Design the turning disc that carries a wiping cloth and lets a fan suck air through it. Heights are from the glass, radii from the disc's axis.

- Shaft: 7 mm hexagon, 11 mm long, end at height 9, with an M3 thread. The disc must not rock on it.
- Torque 2.5 N m at most; 35 N presses the disc toward the glass.
- Cloth ring: floor at height 4.5, collar bore 100.4 mm. Its spring tabs snap over an edge at height 11.5. It has 72 pointed teeth between radii 45 and 47.4, with 1.9 mm gaps and points at height 8.6, and must engage at any angle.
- Rubber seal: free bore 53.8 mm, 2.2 mm high at the bore, lying at height 11.5, with three notches 1.6 mm wide and 1.8 mm deep. Its lip, 4.6 mm high when free, presses on the base and drags at about 0.1 N m.
- Base above: underside at height 15.5, with a 50 mm port.
- The fan's inlet is 20 mm across.
- Always wet; 120,000 a year.

The hub must keep its grip while wet. Nylon swells with water, so I mould the disc in glass-filled PBT, which hardly does.

The socket guides the hexagon at its mouth, then narrows to 6.95 mm over the last 6.5 mm. The screw draws the shaft into that interference, which takes out the rock.

A 2 mm plate of 50 mm radius has a skirt that stands on the cloth ring's floor, and six ribs underneath. Its top edge gives the spring tabs their hold. Twelve pointed dogs, 1.6 mm wide, slip into the ring's 1.9 mm gaps. Twelve divides 72, so all of them engage together.

Six vents between 10 and 23.5 mm radius open about 1,000 mm², three times the inlet's 314 mm², so they hardly throttle the air.

A collar of 55 mm diameter stretches the seal, and three small keys turn it against its drag. The collar ends 1 mm under the base.

The part in FreeCAD (millimetres):

```python
"""Disc."""

import math

import FreeCAD as App
import Part
from FreeCAD import Vector


def tan(degrees):
    return math.tan(math.radians(degrees))


WALL = 2
DRAFT = 1
CLOTH_T = 2.5
DISC_R = 50
DISC_Z = 11.5
RING_T = 2
CROWN_RADII = (45, 47.4)
DOGS, DOG_W, DOG_HEIGHTS = 12, 1.6, (1.3, 0.3)  # they find the crown's gaps at any angle
SEAL_KEYS = 3
SEAL_KEY = (1.2, 1.6)
DISC_VENTS = 6
VENT_RADII = (10, 23.5)
COLLAR_R = 27.5
SHAFT_Z = 9
SHAFT_HEX = 7
SHAFT_HEX_L = 11
HUB_GRIP = 0.05
HUB_GRIP_L = 6.5


def prism(x, length, width, z0, z1, radius=0):
    """An oblong extruded from z0 to z1; it narrows toward z1 by the draft."""
    inset = abs(z1 - z0) * tan(DRAFT)
    return Part.makeLoft([
        oblong(x, length, width, z0, radius),
        oblong(x, length - 2 * inset, width - 2 * inset, z1, radius - inset if radius else 0),
    ], True, True)


def turned(profile):
    """A section of (radius, height) corners revolved about Z."""
    points = [Vector(r, 0, z) for r, z in profile]
    face = Part.Face(Part.makePolygon(points + points[:1]))
    return face.revolve(Vector(0, 0, 0), Vector(0, 0, 1), 360)


def oblong(x, length, width, z, radius=0):
    x0, x1, y = x - length / 2, x + length / 2, width / 2
    if not radius:
        return Part.makePolygon([Vector(x0, -y, z), Vector(x1, -y, z), Vector(x1, y, z), Vector(x0, y, z), Vector(x0, -y, z)])
    r = radius
    c = r * (1 - math.sqrt(0.5))
    p = [Vector(px, py, z) for px, py in (
        (x0 + r, -y), (x1 - r, -y), (x1 - c, c - y), (x1, r - y),
        (x1, y - r), (x1 - c, y - c), (x1 - r, y),
        (x0 + r, y), (x0 + c, y - c), (x0, y - r),
        (x0, r - y), (x0 + c, c - y))]
    curves = [
        Part.LineSegment(p[0], p[1]), Part.Arc(p[1], p[2], p[3]),
        Part.LineSegment(p[3], p[4]), Part.Arc(p[4], p[5], p[6]),
        Part.LineSegment(p[6], p[7]), Part.Arc(p[7], p[8], p[9]),
        Part.LineSegment(p[9], p[10]), Part.Arc(p[10], p[11], p[0]),
    ]
    return Part.Wire([curve.toShape() for curve in curves])


def hexagon(flats, z):
    r = flats / 2 / math.cos(math.radians(30))
    points = [Vector(r * math.cos(math.radians(60 * k)), r * math.sin(math.radians(60 * k)), z) for k in range(6)]
    return Part.makePolygon(points + points[:1])


def pointed_tooth(inner, outer, width, root, shoulder, point):
    """A radial tooth on +X with upright flanks from root to shoulder, and a ridge at point."""
    inset = lambda z: abs(z - root) * tan(DRAFT)
    half = width / 2 - inset(shoulder)
    flanks = [(-width / 2, root), (width / 2, root), (half, shoulder), (0.1, point), (-0.1, point), (-half, shoulder)]
    ends = [(inner, root), (outer, root), (outer - inset(point), point), (inner + inset(point), point)]
    across = [Vector(inner - 1, y, z) for y, z in flanks]
    along = [Vector(x, -width, z) for x, z in ends]
    tooth = Part.Face(Part.makePolygon(across + across[:1])).extrude(Vector(outer - inner + 2, 0, 0))
    return tooth.common(Part.Face(Part.makePolygon(along + along[:1])).extrude(Vector(0, 2 * width, 0)))


def around(shape, count):
    """Copies of a shape evenly spaced about Z."""
    return [shape.rotated(Vector(0, 0, 0), Vector(0, 0, 1), 360 * k / count) for k in range(count)]


def seal_keys():
    """Ribs on the disc's collar, which turn the seal against the drag of its lip."""
    key = prism(COLLAR_R, 2 * SEAL_KEY[0], SEAL_KEY[1], DISC_Z, DISC_Z + 2.4, 0.5)
    return around(key, SEAL_KEYS)


under, foot, hub_top = DISC_Z - WALL, CLOTH_T + RING_T, SHAFT_Z + SHAFT_HEX_L - 0.5
inner, outer = VENT_RADII

# Plate with its skirt, the collar for the seal, and the hub
disc = turned([
    (0, SHAFT_Z - WALL), (6.3, SHAFT_Z - WALL), (6.35, under), (DISC_R - 2, under), (DISC_R - 1.85, foot), (DISC_R - 0.5, foot), (DISC_R - 0.1, foot + 0.6), (DISC_R, DISC_Z),
    (COLLAR_R, DISC_Z), (COLLAR_R - 0.05, DISC_Z + 2.6), (COLLAR_R - 0.4, DISC_Z + 3), (COLLAR_R - 1.5, DISC_Z + 3), (COLLAR_R - 1.6, DISC_Z), (6.35, DISC_Z), (6.2, hub_top), (0, hub_top)])
rib = prism((DISC_R + 4.5) / 2, DISC_R - 6.5, 1.4, under, SHAFT_Z - WALL)
dog = pointed_tooth(CROWN_RADII[0] - 0.4, DISC_R - 1.5, DOG_W, under, *[foot + h for h in DOG_HEIGHTS])
disc = disc.fuse(around(rib, DISC_VENTS)).removeSplitter()
disc = disc.fuse(around(dog, DOGS)).removeSplitter()
disc = disc.fuse(seal_keys()).removeSplitter()

# Vents between the spokes
spoke = Part.makeBox(outer + 1, 5, WALL, Vector(-0.5, -2.5, under))
vents = Part.makeCylinder(outer, WALL, Vector(0, 0, under)).cut(Part.makeCylinder(inner, WALL, Vector(0, 0, under)))
vents = vents.cut(around(spoke, DISC_VENTS))
for vent in vents.Solids:
    corners = [e for e in vent.Edges if abs(e.BoundBox.ZLength - WALL) < 0.01]
    disc = disc.cut(vent.makeFillet(1.5, corners))

# Hexagon socket that guides the shaft and then grips it
socket = Part.makeLoft([hexagon(SHAFT_HEX + play, z) for play, z in ((-HUB_GRIP, SHAFT_Z), (-HUB_GRIP, SHAFT_Z + HUB_GRIP_L), (0.15, hub_top))], True, True)
disc = disc.cut(socket)
disc = disc.cut(Part.makeCone(SHAFT_HEX / 2, SHAFT_HEX / 2 + 0.9, 0.9, Vector(0, 0, hub_top - 0.9)))
disc = disc.cut(Part.makeCylinder(3.3 / 2, WALL, Vector(0, 0, SHAFT_Z - WALL)))

result = disc
Part.show(result)
```
